Twelve lead-acid cells stand in a steel tray, and they must not shift when the vehicle brakes. Please design the piece that fills the gap at each end of the block.

Heights are from the top of the tray's floor. The block of cells is 363 wide and 330 high. The flat end wall stands 5 mm from it, though cells vary, and the gap may differ by a millimetre or two from set to set. The tray's side walls end at 237, and the side gaps have packing of their own, so keep to the block's width. The cells are lowered in from above after your piece is in place.

The cells weigh 252 kg together, and braking reaches 3.5 m/s² when the vehicle is empty. Traces of acid are possible. Two trays to a vehicle, 240 pieces a year.

Braking pushes the block with 252 kg x 3.5 m/s² = 880 N. Spread over a full-width sheet that is about 0.01 MPa, so strength isn't the question. The piece must take up a gap that varies, grip the cells without marking their plastic cases, and stand acid. EPDM rubber does all three.

It is a plain rectangle, 363 x 230 x 5 mm, cut by laser from sheet. The width is that of the cells, which keeps it out of the side packing. The height backs the cells over most of the tray's depth, and leaves 7 mm free at the floor if its top is level with the side walls.

The 5 mm thickness is the nominal one: for a set of cells that runs large or small, the same outline is cut from thinner or thicker sheet. Glue holds it to the end wall, so it isn't dragged down as the cells go in.

CAD program (FreeCAD, mm):

```python
"""End packer, drawn lying flat: y is its height in the tray, and z its thickness, from the cells to the end wall.

In place, the origin is 122 above the top of the tray's floor.
"""

import FreeCAD as App
import Part
from FreeCAD import Vector

CELL = (181, 136, 330)
CELL_GAP = 1
CELL_DX = CELL[0] + CELL_GAP
BLOCK_W = 2 * CELL_DX - CELL_GAP
PACKER_T = 5
PACKER_H = 230

length = BLOCK_W

result = Part.makeBox(length, PACKER_H, PACKER_T, Vector(-length / 2, -PACKER_H / 2, 0))
Part.show(result)
```
